- Carries thrust from two ball bearings' inner rings to a push rod, and turns with both. Datum: the front face of the inner rings.
- Inner ring: 10 mm bore, 17.5 mm outside.
- Rod: a 10 mm tail runs through the bearings. Ahead of them a 45° cone rises from 10.35 mm diameter, 7.2 mm from the datum, to 11.95 mm at 8 mm.
- A still lip with a 17 mm bore surrounds it up to 3 mm ahead.
- Load: 3.5 kN from the nut that clamps the stack, plus 739 N of thrust.
- Stands partly in the open, among splashes.
- 500 a year.

A square step from 10 to 12 mm would give the bearing hardly any shoulder, and this collar widens it. The outside is 15 mm, which leaves 1 mm to the still lip and covers about half of the inner ring's face.

The 10.1 mm bore slides over the tail. At 8 mm long, its front end reaches the top of the rod's cone. A 45° countersink there, opening to 11.95 mm, sits on the cone and centres the collar.

The cone's projected area is π/4 × (11.95² − 10.35²) = 28 mm². Under 4.24 kN it sees about 150 MPa, which 303 stands. The face on the bearing sees about 64 MPa.

303 turns cleanly from bar and needs no plating, which would alter the seat. Tumbling takes off the burrs.

CAD program (FreeCAD, mm):

```python
"""Collar."""

import FreeCAD as App
import Part
from FreeCAD import Vector

EDGE = 0.5  # broken edges and lead-ins
RUN = 0.05  # play of a rod in its bushes, before it is chromed
COLLAR_D, COLLAR_L = 15, 8
COLLAR_BORE = 10.1
PUSH_ROD_D = 12


def broken(corners):
    """An outline of (diameter, z) corners, in which a third number chamfers that corner."""
    points = []
    for k, (d, z, *size) in enumerate(corners):
        if not size:
            points.append((d, z))
            continue
        for other in (corners[k - 1], corners[k + 1]):
            way = Vector((other[0] - d) / 2, other[1] - z, 0).normalize() * size[0]
            points.append((d + 2 * way.x, z + way.y))
    return points


def half_section(outside, inside):
    """Half the section of a turned piece. Both outlines are (diameter, z) corners from the rear face to the front face."""
    corners = [*outside, *inside[::-1]]
    points = broken([corners[-1][:2], *corners, corners[0][:2]])[1:-1]
    section = [Vector(d / 2, 0, z) for d, z in points]
    return Part.Face(Part.makePolygon(section + section[:1]))


COLLAR = ([(COLLAR_D, 0, 0.3), (COLLAR_D, COLLAR_L, 0.3)], [(COLLAR_BORE, 0, EDGE), (COLLAR_BORE, COLLAR_L, (PUSH_ROD_D - RUN - COLLAR_BORE) / 2)])

collar = half_section(*COLLAR).revolve(Vector(0, 0, 0), Vector(0, 0, 1), 360)

result = collar
Part.show(result)
```
